A glass burette cylinder stands on a threaded neck. Your part carries the glass and centres it there. Heights are from the neck's top, on the common axis.

- The neck is 44 mm across inside and 50 outside.
- A guard's flange, 47.5 mm across, presses your part on the neck from above, with its underside at +1.5. Inside 37 mm the space above is free.
- The glass is 24 mm outside and 19 inside, and ends at -4.5. An O-ring, 19 x 2.5, springs it upward and needs 0.5 mm of squeeze.
- A gland, 4 mm thick, lies on top at +1.5. Two 2.9 x 9.5 tapping screws hold it, 15.4 mm from the axis at 45 and 225 degrees.
- The piston's free lip, up to 19.5 mm across, must pass when foot and glass are lifted off together.
- Screw heads below rise to -9.

The glass pushes down with up to 110 N. Titrant, often an oxidiser, may drip on it. Yearly need: 3,000.

Drips of oxidiser and a steady 110 N point to glass-filled PP, moulded.

A flange 47.5 mm across and 1.5 mm thick lies on the neck. Under it, a skirt 43.7 mm across centres the part with 0.15 mm of play each side. The glass stands in a well 24.4 mm wide. The O-ring's seat is at -6.5, which leaves 2 mm for the 2.5 mm cord. Squeezed by a fifth, rubber of 70 Shore A presses with about 1.6 N per mm, and the ring's 68 mm make that 110 N. The hole through the seat is 20.2 mm, so the lip passes with 0.35 mm each side. The underside ends at -8.5, above the screw heads.

Two bosses, 5.8 mm across, take the gland's screws. Their 2.4 mm pilots are 6.5 mm deep for the 5.5 mm of screw that enters, and they are blind, so titrant can't run through.

This PP cracks at notches, so well and bosses meet the flange with R1, and the O-ring's seat has R0.6. The bosses run into the well's wall at about 70 degrees, and left sharp, those four upright corners would be just such notches. They have R1.5, since the flange's R1 must run round them and can't follow a smaller corner. Well and pilots open upward and the skirt downward, so a plain two-part mould forms them all.

CAD program (CadQuery, mm):

```python
"""Cylinder foot. z = 0 is the top of the neck."""

import math
import cadquery as cq

DRAFT = 1
PIN_DRAFT = 0.6
RIB_ROOT_R = 0.6
TALL_TOP = 201
CAP_SUNK = 0.5
NECK_BORE = 44
NECK_HIGH = 17
RIM_D = 47.5  # this flange and the guard's
TALL_CAP_Z = TALL_TOP - CAP_SUNK
GLASS_D, GLASS_Z = 24, (213, 317)
FOOT_RING, FOOT_SQUEEZE = (19, 2.5), 0.5  # O-ring that springs the glass upward
FOOT_RIM = 1.5
FOOT_ROOT = 1
FOOT_CORNER = 1.5  # between bosses and well; larger than FOOT_ROOT, which runs round it
FOOT_HOLE = 20.2  # passes the piston's free lip, as foot and glass come off together
GLAND_SCREW_R = 15.4
GLAND_ANGLES = (45, 225)
GLAND_EAR = 5.8
GLAND_PILOT = (2.4, 6.5)


def lean(high, angle=DRAFT):
    return high * math.tan(math.radians(angle))


def polar(r, angle):
    return (r * math.cos(math.radians(angle)), r * math.sin(math.radians(angle)))


def peg(d, z0, z1, draft):
    """A round post or hole, d across at z0, that narrows by draft down to z1."""
    high = z0 - z1
    return cq.Solid.makeCone(d / 2 - lean(high, draft), d / 2, high, cq.Vector(0, 0, z1))


def outline(points):
    """A polygon; a third number rounds that corner."""
    corners = [p[:2] for p in points]
    sketch = cq.Sketch().polygon(corners + corners[:1])
    for x, y, radius in (p for p in points if len(p) == 3):
        sketch = sketch.reset().vertices(cq.selectors.NearestToPointSelector((x, y, 0))).fillet(radius)
    return sketch.reset()


FOOT_Z = TALL_CAP_Z + NECK_HIGH
FOOT_SEAT = GLASS_Z[0] - FOOT_RING[1] + FOOT_SQUEEZE - FOOT_Z
GLAND_HOLES = [polar(GLAND_SCREW_R, angle) for angle in GLAND_ANGLES]

well, pilot = GLASS_D / 2 + 0.2, NECK_BORE / 2 - 0.15
section = outline([
    (FOOT_HOLE / 2 + 0.05, FOOT_SEAT - 2), (well + 1.8, FOOT_SEAT - 2, 1.5), (well + 2, -0.5),
    (pilot - 1.7, -0.5, RIB_ROOT_R), (pilot - 1.5, -4), (pilot - 0.1, -4), (pilot, 0), (RIM_D / 2, 0),
    (RIM_D / 2 - 0.05, FOOT_RIM), (well + 0.5, FOOT_RIM), (well + 0.1, FOOT_RIM - 0.5),
    (well, FOOT_SEAT, RIB_ROOT_R), (FOOT_HOLE / 2, FOOT_SEAT),
])
holes = cq.Workplane("XY").pushPoints(GLAND_HOLES)
bosses = holes.eachpoint(peg(GLAND_EAR, 0, FOOT_RIM - GLAND_PILOT[1] - 1.5, DRAFT))
pilots = holes.eachpoint(peg(GLAND_PILOT[0], FOOT_RIM, FOOT_RIM - GLAND_PILOT[1], PIN_DRAFT))

part = (
    cq.Workplane("XZ")
    .placeSketch(section)
    .revolve(360, (0, 0, 0), (0, 1, 0))
    .union(bosses)
    .cut(pilots)
)

# the upright corners, where bosses and well meet
part = part.edges().filter(lambda e: e.geomType() == "BSPLINE").fillet(FOOT_CORNER)

# where well and bosses stand on the flange
part = (
    part.edges("%CIRCLE")
    .filter(lambda e: abs(e.Center().z + 0.5) < 0.001 and e.radius() < well + 2.6)
    .fillet(FOOT_ROOT)
)

result = part
```
